The link between a robot's shoulder and elbow; 300 a year. Both joints turn about parallel axes 770 mm apart. Datum: the shoulder reducer's output face, outboard positive.
- Shoulder output: 156 across, 18 M10 threads on a 128 circle, a 10 mm pin at radius 36.
- Elbow output, face at +50: 108 across, eight M10 on 82, an 8 mm pin at radius 27.
- Screws go in from outboard.
- Shoulder buffers, 40 across, centred at -15, are struck at radius 166, 15° ahead of the arm's line. The blow is some 95 kN, an estimate.
- Elbow buffers at +41, radius 117, 40 over both ends, need 273° of travel between contacts, its middle pointing away from the shoulder.
- A 36 mm conduit runs inside, in two clamps, 125 and 672 from the shoulder axis, each with two M6 screws 52 apart.
- An earth lead ends inside, in an M5 ring terminal on a bare seat.
- Each reducer's grease drains through the middle of its output, to an M10 x 1 plug that is reached from outboard.
- At the shoulder's zero a 6 mm pin comes from inboard through an ear of the turret, at radius 123, 15° ahead of the arm's line; the ear's face is at +2. At the elbow's zero a 4 mm pin, lying at +37 on the arm's line, enters the elbow's disc from the shoulder's side.
- Peak torques: 3060 N m at the shoulder, 2450 N m sideways.
- The only machine table long enough allows light cuts.

The arm must be stiff both ways and hollow for the conduit. I cast it in ductile iron as a bowed box round one core. At mid-length it is about 180 wide and 130 deep with 8 mm walls. The two side walls alone carry 3060 N m at about 18 MPa there. Sideways torque bends the wall round the shoulder hub, so that wall starts at 20 mm and thins to 8 on the way up.

Both hubs face inboard and are milled in one set-up, in light cuts. Their walls are 28 and 20 mm. Recesses 3 mm deep centre the outputs. The pins stand in radial slots, so they set only the angle and can't fight the recesses.

Two large outboard openings hold the core and let a wrench reach every screw. Three holes of about 42 mm hold it inboard.

A hollow 52 mm boss meets the shoulder buffers; its strength in a crash is to be tested. A curved block, 33° each way, meets the elbow's. Cast posts carry the clamps.

CAD program (build123d, mm):

```python
"""Lower arm. It stands along +z, with the shoulder's axis on y through the origin; outboard is +y, ahead is -x. The brief's datum is the plane y = 90."""

import math
from functools import cache
from itertools import zip_longest
from typing import NamedTuple
from build123d import *

FIT = 0.04  # play of a pilot, off the shaft
LEAD = 0.5  # lead-in chamfer
SLOT_TRAVEL = 1  # each way, of a dowel in its slot
STOCK = 3  # machining stock on castings
SQUEEZED = 0.8
PITCH = {3: 0.5, 4: 0.7, 5: 0.8, 6: 1, 8: 1.25, 10: 1.5, 12: 1.75}
CLEARANCE = {3: 3.4, 4: 4.5, 5: 5.5, 6: 6.6, 8: 9, 10: 11, 12: 13.5}
COUNTERBORE = {4: 8, 5: 10, 6: 11, 8: 15, 10: 18, 12: 20}
SUNK_HEAD = 2.24  # ISO 10642: head over thread diameter
DRILL_POINT = 140


class Holes(NamedTuple):
    """Holes that go into the plane, against its normal. kind: drill, tap, ream, counterbore or countersink."""

    kind: str
    plane: Plane
    points: tuple
    d: float
    depth: float
    through: bool = False
    pitch: float = 0

    @property
    def drilled(self):
        """Diameter and depth of the drill's work."""
        if self.kind == "tap":
            return round((self.d - self.pitch) * 10 + 0.01) / 10, self.depth + (0 if self.through else 2 * self.pitch)
        if self.kind == "ream":
            return self.d - 0.2, self.depth + (0 if self.through else 1)
        return self.d, self.depth


class Bolts(NamedTuple):
    """A set of screws. The plane lies under their heads; grip is what they clamp."""

    plane: Plane
    points: tuple
    d: float
    length: float
    grip: float
    norm: str = "ISO4762"

    @property
    def places(self):
        return [self.plane.location * Pos(*p) for p in self.points]

    @property
    def clear(self):
        return Holes("drill", self.plane, self.points, CLEARANCE[self.d], self.grip, True)

    @property
    def tapped(self):
        depth = math.ceil(self.length - self.grip + 1.5 * PITCH[self.d])
        return Holes("tap", self.plane.offset(-self.grip), self.points, self.d, depth, False, PITCH[self.d])

    def tapped_through(self, wall):
        return self.tapped._replace(depth=wall, through=True)

    def sunk(self, depth):
        return Holes("counterbore", self.plane.offset(depth), self.points, COUNTERBORE[self.d], depth)

    @property
    def countersunk(self):
        return Holes("countersink", self.plane, self.points, SUNK_HEAD * self.d, (SUNK_HEAD * self.d - CLEARANCE[self.d]) / 2)


class Slot(NamedTuple):
    """A blind, round-ended slot that goes into the plane and runs along its x."""

    plane: Plane
    length: float
    width: float
    depth: float


class Dowel(NamedTuple):
    """An ISO 2338 pin, half of it on each side of the plane."""

    plane: Plane
    point: tuple
    d: float
    length: float

    @property
    def place(self):
        return self.plane.location * Pos(*self.point, -self.length / 2)

    def hole(self, side):
        turned_to = Plane(self.plane.from_local_coords(self.point), self.plane.x_dir, self.plane.z_dir * -side)
        return Holes("ream", turned_to, ((0, 0),), self.d, self.length / 2 + 0.5)

    def slot(self, side):
        """It points at the pilot on the plane's origin: the pilot centres the piece, and the pin only clocks it."""
        hole = self.hole(side)
        return Slot(Plane(hole.plane.origin, hole.plane.origin - self.plane.origin, hole.plane.z_dir), self.d + 2 * SLOT_TRAVEL, self.d + FIT, hole.depth)


class Seat(NamedTuple):
    """A stepped bore in the plane. Each step: diameter, depth of its floor, and its lead-in if something fits it."""

    plane: Plane
    steps: tuple


class Flat(NamedTuple):
    """A milled face with round corners, centred on the plane."""

    plane: Plane
    width: float
    height: float
    radius: float = 11
    depth: float = 2 * STOCK


class Notch(NamedTuple):
    """A milled zero notch with its floor in the plane. At the elbow's zero a pin that lies in it enters a hole in the elbow."""

    plane: Plane
    length: float
    depth: float
    width: float = 4


class Track(NamedTuple):
    """A round-ended groove in the plane, along an arc that runs so many degrees each way from the plane's x."""

    plane: Plane
    radius: float
    half: float
    width: float
    depth: float


class Reducer(NamedTuple):
    """A bought reducer: z = 0 on the face of its case that is bolted down, output to +z."""

    name: str
    case: tuple  # diameter, from, to
    output: tuple  # diameter, from, to
    bore: tuple  # the output's inside: diameter, from, to
    bearing: tuple  # outside diameter, width, where each begins
    seal: float  # width, at the case's output end
    drive: tuple  # the input's outside: diameter, from, to
    hollow: tuple  # the input's inside: diameter, from, to
    grams: tuple  # case, output, input, one main bearing, seal


def face(axis, at, way=1, turn=0):
    """The plane across an axis at that station, looking along it or back, turned about it."""
    return Plane(axis.origin + axis.z_dir * at, axis.x_dir.rotate(Axis((0, 0, 0), axis.z_dir), turn), axis.z_dir * way)


def on(link, plane):
    """A plane that is given from a link's joint, as seen from the floor."""
    return Plane(link * plane.location)


def beside(plane, u, v=0):
    return Plane(plane.from_local_coords((u, v)), plane.x_dir, plane.z_dir)


def polar(radius, angle):
    return radius * math.cos(math.radians(angle)), radius * math.sin(math.radians(angle))


def ring(count, circle, start=0):
    return tuple(polar(circle / 2, start + k * 360 / count) for k in range(count))


def grid(us, vs):
    return tuple((u, v) for u in us for v in vs)


CENTRE = ((0, 0),)


def plug_hole(plane, point, depth):
    """For a DIN 906 grease plug, M10 x 1."""
    return Holes("tap", plane, (point,), 10, depth, True, 1)


SHOULDER_AHEAD, SHOULDER_HEIGHT = 150, 525
ARM_LENGTH = 770
SHOULDER = Pos(-SHOULDER_AHEAD, 0, SHOULDER_HEIGHT)
ELBOW = SHOULDER * Pos(0, 0, ARM_LENGTH)
ACROSS = Plane((0, 0, 0), (1, 0, 0), (0, 1, 0))  # along +y; its own y points down
AXIS_1 = Plane.XY
AXIS_2 = on(SHOULDER, ACROSS)
AXIS_3 = on(ELBOW, ACROSS)
REDUCER_2 = Reducer("cycloidal reducer size 125N, 121:1, 1225 N m", ((186, -26, 0), (221, 0, 22), (184, 22, 40)), (156, -22, 48), ((40, -22, 3), (18, 3, 48)), (176, 13, (-22, 19)), 8, ((40, -60, 2),), ((24, -60, -13), (9, -13, 2)), (4000, 8400, 430, 480, 110))
REDUCER_3 = Reducer("cycloidal reducer size 42N, 126:1, 412 N m", ((133, -23, 0), (159, 0, 20), (130, 20, 40)), (108, -19, 45), ((32, -19, 9), (14, 9, 45)), (123, 11, (-19, 22)), 7, ((32, -50, 8),), ((19, -50, -13), (6.6, -13, 8)), (2200, 3400, 250, 200, 50))
BOX_REAR = 192
BOX_MIDDLE = 98
DECK_UNDERSIDE = 226
PANEL = Plane((BOX_REAR + SQUEEZED, 0, BOX_MIDDLE + 1), (0, 1, 0), (1, 0, 0))
EARTH_LUG = (5.3, 10, 1)
EARTH_WASHER = (5.3, 10, 0.6)
EARTH_SEATS = Holes("counterbore", face(AXIS_1, DECK_UNDERSIDE - 1, -1), (polar(80, 60), polar(80, -60)), 32, 3)


def earth_screw(seat):
    grip = EARTH_WASHER[2] + EARTH_LUG[2]
    return Bolts(seat.offset(grip), CENTRE, 5, 8, grip)


BASE_EARTHS = [face(beside(EARTH_SEATS.plane, *p), -EARTH_SEATS.depth, turn=180) for p in EARTH_SEATS.points]
PANEL_EARTH = face(beside(PANEL, 2, -65), 0, -1)
HOOD_HEIGHT = 380
RING_END = 92
STOP_ANGLE, STOP_RADIUS, STOP_BOSS, STOP_END = 15, 166, 52, 65  # the round boss on the lower arm
RING_EAR = (134, 61, 27, 123)  # radius of its tip, face, half angle, radius of its hole
CASE_2_FACE = 42
CASE_2 = face(AXIS_2, CASE_2_FACE, 1, 90)
CARRIER_2 = CASE_2.offset(REDUCER_2.output[2])
HUB_2 = 28  # the arm's wall on the carrier
CARRIER_2_SCREWS = Bolts(CARRIER_2.offset(HUB_2), ring(18, 128, 10), 10, 45, HUB_2)
CARRIER_2_DOWEL = Dowel(CARRIER_2, polar(36, 0), 10, 24)
ZERO_HOLE_2 = Holes("ream", face(AXIS_2, RING_END), (polar(RING_EAR[3], -90 - STOP_ANGLE),), 6, RING_END - RING_EAR[1], True)
HOOD = face(AXIS_1, HOOD_HEIGHT)
TURRET_EARTHS = [beside(HOOD.offset(-SQUEEZED), 68, y) for y in (12, -12)]
ARM_HUB, ARM_HEAD, ARM_WALL, ARM_EDGE, ARM_PARTING, ARM_DRAFT = 122, 94, 8, 14, 160, 1.2
ARM_FRONT = ((-129, 80), (-133, 160), (-128, 225), (-119, 290), (-108, 350), (-96, 415), (-87, 480), (-82, 540), (-81, 605), (-84, 670), (-90, 730))  # x, z
ARM_REAR = ((110, 55), (89, 115), (77, 180), (75, 250), (78, 315), (83, 380), (90, 450), (97, 515), (102, 580), (104, 645), (100, 715))
ARM_INNER = ((99, -140), (99, -40), (99, 40), (102, 120), (115, 200), (129, 270), (138, 340), (143, 420), (145, 520), (145, 620), (145, 750), (145, 880))  # y, z
ARM_INNER_WALLS = (20, 20, 20, 19, 15, 10)  # thicker toward the shoulder, at the first of those stations
ARM_OUTER = ((178, -140), (188, -65), (203, -5), (227, 60), (252, 125), (268, 190), (274, 260), (275, 350), (273, 450), (266, 520), (256, 590), (245, 660), (238, 730), (232, 880))
CORE_HOLES, CORE_HOLE = ((13, 580), (-1, 401), (-25, 222)), 42
ARM_OPENINGS = ((((0, 0), 76), ((-14, 135), 48)), (((0, ARM_LENGTH), 60), ((6, 656), 43)))  # each between two circles
STOP_BLOCK = (105, 130, 33, 124)  # inner and outer radius, half angle, face
CLAMP, CLAMP_POSTS, CLAMP_PITCH = (70, 20, 44), 20, 52  # length, width, height
CLAMPS = [on(SHOULDER, Plane((x, y, z), (1, 0, 0), (0, *polar(1, lean)))) for x, y, z, lean in ((-10, 204, 125, 10), (6, 202, 672, -20))]
CLAMP_SCREWS = [Bolts(c.offset(CLAMP[2]), grid((-CLAMP_PITCH / 2, CLAMP_PITCH / 2), (0,)), 6, 55, CLAMP[2]) for c in CLAMPS]
ARM_EARTH = on(SHOULDER, Plane((6, 134, 158), (0, 0, -1), (0, 1, 0)))  # on a post
ARM_EARTH_SEAT = Holes("counterbore", ARM_EARTH.offset(STOCK), CENTRE, CLAMP_POSTS + 4, STOCK)
EARTHS = [*BASE_EARTHS, *TURRET_EARTHS, ARM_EARTH, PANEL_EARTH]
EARTH_SCREWS = [earth_screw(seat) for seat in EARTHS]
ZERO_BOSS = (16, 95)  # behind the turret's ear: diameter, face
ZERO_SEAT_2 = Holes("ream", beside(face(AXIS_2, ZERO_BOSS[1]), *ZERO_HOLE_2.points[0]).reverse(), CENTRE, ZERO_HOLE_2.d, 12)
ZERO_NOTCH_3 = Notch(on(ELBOW, Plane((0, STOP_BLOCK[3] + 5, -sum(STOP_BLOCK[:2]) / 2), (0, 0, 1), (0, -1, 0))), 34, 5)
CASE_3 = face(AXIS_3, 95)
CARRIER_3 = CASE_3.offset(REDUCER_3.output[2])
HUB_3, HUB_PILOT = 20, 3
HUB_BOSSES = ((CARRIER_2, 178, 9, 18), (CARRIER_3, 128, 5, 10))  # the face on the carrier, diameter, where it meets the wall, how far its foot flares
CARRIER_3_SCREWS = Bolts(CARRIER_3.offset(HUB_3), ring(8, 82, 22.5), 10, 35, HUB_3)
CARRIER_3_DOWEL = Dowel(CARRIER_3, polar(27, 0), 8, 20)
HUB_SEATS = [Seat(face(plane, -HUB_PILOT, -1), ((d + 6, 0), (r.output[0], HUB_PILOT, LEAD))) for (plane, d, *_), r in zip(HUB_BOSSES, (REDUCER_2, REDUCER_3))]
HUB_RECESS = (30, 7)  # round the grease outlet: diameter, depth
HUB_OUTLETS = [plug_hole(s.plane.offset(2), (0, 0), s.grip + 2 - HUB_RECESS[1]) for s in (CARRIER_2_SCREWS, CARRIER_3_SCREWS)]


def outline(corners):
    """A face through the corners; a third number rounds that corner."""
    with BuildSketch() as sketch:
        with BuildLine():
            Polyline(*[c[:2] for c in corners], close=True)
        make_face()
        for x, y, radius in (c for c in corners if len(c) > 2):
            fillet(sketch.vertices().sort_by_distance((x, y, 0))[0], radius)
    return sketch.sketch


def revolved(corners, plane=Plane.XY):
    """The corners (radius, station) turned about the plane's normal."""
    with BuildPart() as part:
        with BuildSketch(Plane(plane.origin, plane.x_dir, -plane.y_dir)):
            add(outline(corners))
        revolve(axis=Axis(plane.origin, plane.z_dir))
    return part.part


def within(place, plane):
    """The plane as seen from a piece that stands at place."""
    return Plane((place if isinstance(place, Location) else place.location).inverse() * plane.location)


def hole_shape(holes):
    radius, (drill, deep) = holes.d / 2, holes.drilled
    if holes.kind == "countersink":
        return (0, 0), (radius, 0), (radius - holes.depth, -holes.depth), (0, -holes.depth)
    corners = [(0, 0), (radius, 0), (radius, -holes.depth)]
    if holes.through or holes.kind == "counterbore":
        return *corners, (0, -holes.depth)
    if drill != holes.d:
        corners += [(drill / 2, -holes.depth), (drill / 2, -deep)]
    return *corners, (0, -deep - drill / 2 / math.tan(math.radians(DRILL_POINT / 2)))


def seat_shape(seat):
    corners, top = [(0, STOCK + 1)], STOCK + 1
    for d, depth, *lead in seat.steps:
        edge = min(top, 0)
        mouth = [(d / 2 + lead[0], top)] * (top > 0) + [(d / 2 + lead[0], edge), (d / 2, edge - lead[0])] if lead else [(d / 2, top)]
        corners += [*mouth, (d / 2, -depth)]
        top = -depth
    return *corners, (0, top)


def arc_slot(radius, half, width):
    """A round-ended strip along an arc, so many degrees each way from +x."""
    with BuildSketch() as sketch:
        SlotArc(Edge.make_circle(radius, start_angle=-half, end_angle=half), width)
    return sketch.sketch


def machine(place, *features):
    """Cuts holes, seats, flats, notches, slots and tracks from the part that is being built, which stands at place."""
    for feature in features:
        plane = within(place, feature.plane)
        if isinstance(feature, Flat):
            with BuildPart() as cutter:
                with BuildSketch(plane):
                    RectangleRounded(feature.width, feature.height, feature.radius)
                extrude(amount=feature.depth)
            add(cutter.part, mode=Mode.SUBTRACT)
        elif isinstance(feature, Notch):
            with BuildPart() as cutter:
                with BuildSketch(plane):
                    SlotOverall(feature.length, feature.width)
                extrude(amount=feature.depth + 1)
            add(cutter.part, mode=Mode.SUBTRACT)
        elif isinstance(feature, Slot):
            with BuildPart() as cutter:
                with BuildSketch(plane):
                    SlotOverall(feature.length, feature.width)
                extrude(amount=-feature.depth)
            add(cutter.part, mode=Mode.SUBTRACT)
        elif isinstance(feature, Track):
            add(prism(arc_slot(feature.radius, feature.half, feature.width), plane, -feature.depth), mode=Mode.SUBTRACT)
        elif isinstance(feature, Seat):
            add(revolved(seat_shape(feature), plane), mode=Mode.SUBTRACT)
        else:
            cutter = revolved(hole_shape(feature))
            add([plane.location * Pos(*p) * cutter for p in feature.points], mode=Mode.SUBTRACT)


def side_view(y):
    """A plane at y whose own x and y are the product's x and z; it looks to -y."""
    return Plane.XZ.offset(-y)


def prism(sketch, plane, amount, taper=0, both=False):
    with BuildPart() as part:
        with BuildSketch(plane):
            add(sketch)
        extrude(amount=amount, taper=taper, both=both)
    return part.part


def pear(first, second):
    """The face round two circles, each (centre, radius)."""
    (a, ra), (b, rb) = first, second
    way = math.degrees(math.atan2(b[1] - a[1], b[0] - a[0]))
    half = math.degrees(math.acos((ra - rb) / math.dist(a, b)))
    rim = lambda centre, radius, angle: Vector(*centre) + Vector(*polar(radius, way + angle))
    with BuildSketch() as sketch:
        with BuildLine():
            ThreePointArc(rim(a, ra, half), rim(a, ra, 180), rim(a, ra, -half))
            Line(rim(a, ra, -half), rim(b, rb, -half))
            ThreePointArc(rim(b, rb, -half), rim(b, rb, 0), rim(b, rb, half))
            Line(rim(b, rb, half), rim(a, ra, half))
        make_face()
    return sketch.sketch


def arm_outline(inset, y):
    """The arm's bowed outline at y, so far inside the line where the mould parts."""
    hub, head, up = ARM_HUB - inset, ARM_HEAD - inset, Vector(0, 0, 1)
    edges = [Edge.make_three_point_arc((-hub, y, 0), (0, y, -hub), (hub, y, 0)), Edge.make_three_point_arc((head, y, ARM_LENGTH), (0, y, ARM_LENGTH + head), (-head, y, ARM_LENGTH))]
    for rows, way in (ARM_REAR, 1), (ARM_FRONT, -1):
        points = [Vector(way * hub, y, 0), *[Vector(x - way * inset, y, z) for x, z in rows], Vector(way * head, y, ARM_LENGTH)]
        edges.append(Edge.make_spline(points, [up, up], parameters=[p.Z for p in points], scale=False))
    return Wire([edges[0], edges[2], edges[1], edges[3]])


def arm_depth(inner, outer):
    """What lies between two curves (y, z), right across the arm."""
    with BuildPart() as part:
        with BuildSketch(Plane.YZ.offset(-160)):
            with BuildLine():
                Spline(*inner)
                Spline(*outer)
                Line(inner[0], outer[0])
                Line(inner[-1], outer[-1])
            make_face()
        extrude(amount=320)
    return part.part


@cache
def arm_skin():
    slope = math.tan(math.radians(ARM_DRAFT))
    with BuildPart() as part:
        add(Solid.make_loft([arm_outline(abs(y - ARM_PARTING) * slope, y) for y in (90, ARM_PARTING, 285)], ruled=True))
        add(arm_depth(ARM_INNER, ARM_OUTER), mode=Mode.INTERSECT)
        fillet([e for e in part.edges() if e.bounding_box().min.Y > ARM_PARTING + 5], ARM_EDGE)
        with BuildSketch(side_view(140)), Locations(polar(STOP_RADIUS, 90 + STOP_ANGLE)):
            Circle(STOP_BOSS / 2 + 1.5)
        extrude(amount=140 - STOP_END, taper=1.5)
        fillet(part.edges().group_by(Axis.Y)[0], 2)
        inner, outer, half, block_face = STOP_BLOCK
        with BuildSketch(beside(side_view(150), 0, ARM_LENGTH)) as block:
            Circle(outer)
            Circle(inner, mode=Mode.SUBTRACT)
            add(outline(((0, 0), polar(2 * outer, -90 - half), polar(2 * outer, -90 + half))), mode=Mode.INTERSECT)
            fillet(block.vertices(), 4)
        extrude(amount=150 - block_face, taper=2)
        add(revolved(((0, 0), (ZERO_BOSS[0] / 2, 0), (ZERO_BOSS[0] / 2 + 1, -12), (0, -12)), within(SHOULDER, ZERO_SEAT_2.plane)))
        for plane, d, wall, foot in HUB_BOSSES:
            add(revolved(((0, -HUB_PILOT - STOCK), (d / 2, -HUB_PILOT - STOCK), (d / 2 + 0.5, wall - 1, 5), (d / 2 + foot, wall + 4), (0, wall + 4)), within(SHOULDER, plane)))
            across, deep = HUB_RECESS
            add(revolved(((0, -HUB_PILOT - STOCK), (across / 2 + 1, -HUB_PILOT - STOCK), (across / 2, deep, 3), (0, deep)), within(SHOULDER, plane)), mode=Mode.SUBTRACT)
    return part.part


def arm_prints(length):
    """The openings through which the core is held, out to so far beyond the skin."""
    with BuildPart() as part:
        for opening, y, end in zip(ARM_OPENINGS, (150, 185), (266, 258)):
            add(prism(pear(*opening), side_view(y), y - end - length, 1.5))
        with BuildSketch(side_view(ARM_PARTING)), Locations(*CORE_HOLES):
            Circle(CORE_HOLE / 2 + 1)
        extrude(amount=ARM_PARTING - 115 + length, taper=2)
    return part.part


@cache
def arm_room():
    with BuildPart() as part:
        add(Solid.make_loft([arm_outline(ARM_WALL + 1.5, y) for y in (90, 285)], ruled=True))
        inner = [(y + wall, z) for (y, z), wall in zip_longest(ARM_INNER, ARM_INNER_WALLS, fillvalue=ARM_WALL)]
        add(arm_depth(inner, [(y - ARM_WALL, z) for y, z in ARM_OUTER]), mode=Mode.INTERSECT)
        fillet([e for e in part.edges() if e.length > 150], ARM_EDGE - ARM_WALL + 1)
        for (plane, d, *_), wall in zip(HUB_BOSSES, (HUB_2, HUB_3)):
            add(revolved(((0, 0), (d / 2 + 14, 0), (d / 2 - 4, wall + 2), (0, wall + 2)), within(SHOULDER, plane)), mode=Mode.SUBTRACT)
        add(arm_prints(5))
        floor, hollow = STOP_END + ARM_WALL + 2, STOP_BOSS / 2 - ARM_WALL - 2
        add(revolved(((0, floor), (hollow - 1, floor, 6), (hollow + 1, ARM_PARTING), (0, ARM_PARTING)), beside(ACROSS, *polar(STOP_RADIUS, -90 - STOP_ANGLE))))
        for seats in *[s.tapped for s in CLAMP_SCREWS], ARM_EARTH_SEAT:
            with BuildPart(mode=Mode.SUBTRACT):
                with BuildSketch(within(SHOULDER, seats.plane)), Locations(*seats.points):
                    Circle(CLAMP_POSTS / 2)
                extrude(amount=-100)
    return part.part


with BuildPart() as part:
    add(arm_skin())
    add(arm_room(), mode=Mode.SUBTRACT)
    machine(SHOULDER, *HUB_SEATS, *HUB_OUTLETS, CARRIER_2_DOWEL.slot(1), CARRIER_3_DOWEL.slot(1))
    for screws in CARRIER_2_SCREWS, CARRIER_3_SCREWS:
        machine(SHOULDER, screws.clear, screws.sunk(2))
    machine(SHOULDER, *[s.tapped for s in CLAMP_SCREWS], ARM_EARTH_SEAT, EARTH_SCREWS[4].tapped)
    machine(SHOULDER, ZERO_SEAT_2, ZERO_NOTCH_3)

result = part.part
```
